In a robot arm the reducer alone fixes the joint's axis. The bearing on the far side must be held wherever it comes to lie, without forcing the joint.

Datum: the cheek's outer seat, inward negative.
- Cheek: 7 mm thick, 58 mm bore, 82 mm wide seat, four M4 threads on a 71 mm circle.
- Bearing outer ring: 52 mm, from −5.5 to +1.5 mm, and 1 mm out of place either way at most.
- Radial error to take up: 0.4 mm. Load: 1 kN radial.
- A turning flange ends 1.6 mm inside the cheek's inner face.
- A 14 mm cable bundle passes through the middle.
- On a 65 mm circle, at two opposite points midway between the M4 screws, a 4 mm gauge pin or an M3 screw must reach the cheek.

The arm has two such joints, so 400 are made a year.

The brief wants a part that first floats and then holds. It is a flanged sleeve, turned from 7075-T6 with bore and seating face cut in one chucking, so the bore stands square to the cheek. Four 4.8 mm holes round M4 screws give the 0.4 mm of float, and the 57 mm sleeve has 0.5 mm all round in the cheek.

The bore is plain, with no shoulder. It is 10 mm long for a 7 mm ring, so after the lead-ins the ring has 1 mm either way. At 52.03 mm it leaves a film's room for retaining compound, which stops the ring from creeping.

Once the joint has been swung, the screws are tightened and friction carries the load: 1 kN over four screws at 0.15 needs 1.7 kN of clamping each. The flange is 80 mm across and 3 mm thick. Two 5 mm holes serve the gauge pin and the M3 screw.

CAD program (build123d, mm):

```python
"""Bearing housing. Z points outward along the joint's axis, and the cheek's outer seat lies at z = 53."""

import math
from typing import NamedTuple
from build123d import *

def polar(r, angle, about=(0, 0)):
    return about[0] + r * math.cos(math.radians(angle)), about[1] + r * math.sin(math.radians(angle))


def ring(pattern, start=None, about=(0, 0)):
    """The spots of (circle, number, ...); unless told otherwise they straddle the x axis."""
    circle, count = pattern[:2]
    return [polar(circle / 2, (180 / count if start is None else start) + 360 * k / count, about) for k in range(count)]


CHEEK_IN = 45
PITCH = {2: 0.4, 2.5: 0.45, 3: 0.5, 4: 0.7, 5: 0.8, 8: 1.25, 12: 1.5}
LEAD_IN = 0.5
SLIP = 0.03
DATUM = 4


class Holes(NamedTuple):
    """A pattern of holes from the height mouth to the height end. kind: drill, flat (a counterbore), ream or tap."""
    spots: list
    d: float
    mouth: float
    end: float
    kind: str = "drill"
    plane: Plane = Plane.XY


SUPPORT_BEARING = (40, 52, 7)
JOURNAL_FIXING = (65, 6, 3)
HOUSING_SLEEVE, HOUSING_FLANGE, HOUSING_FIXING, HOUSING_FLOAT = (57, CHEEK_IN + 1), (80, 56), (71, 4, 4), 0.4  # diameter, end
CHEEK_BOSS = 53
DATUM_R = JOURNAL_FIXING[0] / 2  # where the gauge pin or the M3 screw passes
HOUSING_HOLES = [Holes(ring(HOUSING_FIXING), HOUSING_FIXING[2] + 2 * HOUSING_FLOAT, HOUSING_FLANGE[1], CHEEK_BOSS - 0.5), Holes(ring((2 * DATUM_R, 2), 0), DATUM + 1, HOUSING_FLANGE[1], CHEEK_BOSS - 0.5)]
CUT = Mode.SUBTRACT


def axis_of(plane, at=(0, 0)):
    return Axis(plane.from_local_coords((*at, 0)), plane.z_dir)


def half_section(profile, plane=Plane.XY, at=(0, 0)):
    """The sketch of (diameter, height) corners, to be revolved about the plane's normal."""
    return Face(Wire.make_polygon([plane.from_local_coords((at[0] + d / 2, at[1], z)) for d, z in profile]))


def first_drill(holes):
    """The drill that goes first, and how much deeper than the tap or reamer it runs."""
    if holes.kind == "tap":
        return holes.d - PITCH[holes.d], 2 * PITCH[holes.d]
    return (round(holes.d - 0.22, 1), 1) if holes.kind == "ream" else (holes.d, 0)


def drilled(*patterns):
    for holes in patterns:
        way, (core, further) = math.copysign(1, holes.end - holes.mouth), first_drill(holes)
        point = 0 if holes.kind == "flat" else core / 2 * math.tan(math.radians(20))
        profile = [(0, holes.mouth), (holes.d, holes.mouth), (holes.d, holes.end), *([(core, holes.end), (core, holes.end + way * further)] if further else []), (0, holes.end + way * (further + point))]
        add([Solid.revolve(half_section(profile, holes.plane, at), 360, axis_of(holes.plane, at)) for at in holes.spots], mode=CUT)


def spigot(d, tip, root):
    """A shaft's end with its lead-in, from the tip to the shoulder."""
    return [(d - 2 * LEAD_IN, tip), (d, tip + math.copysign(LEAD_IN, root - tip)), (d, root)]


def turned(outside, inside):
    return half_section(outside + inside[::-1])


def plain_bore(d, z0, z1):
    return [(d + 2 * LEAD_IN, z0), (d, z0 + LEAD_IN), (d, z1 - LEAD_IN), (d + 2 * LEAD_IN, z1)]


BEARING_HOUSING = ([*spigot(*HOUSING_SLEEVE, CHEEK_BOSS), (HOUSING_FLANGE[0], CHEEK_BOSS), HOUSING_FLANGE], plain_bore(SUPPORT_BEARING[1] + SLIP, HOUSING_SLEEVE[1], HOUSING_FLANGE[1]))

with BuildPart() as housing:
    revolve(turned(*BEARING_HOUSING), Axis.Z)
    drilled(*HOUSING_HOLES)

result = housing.part
```
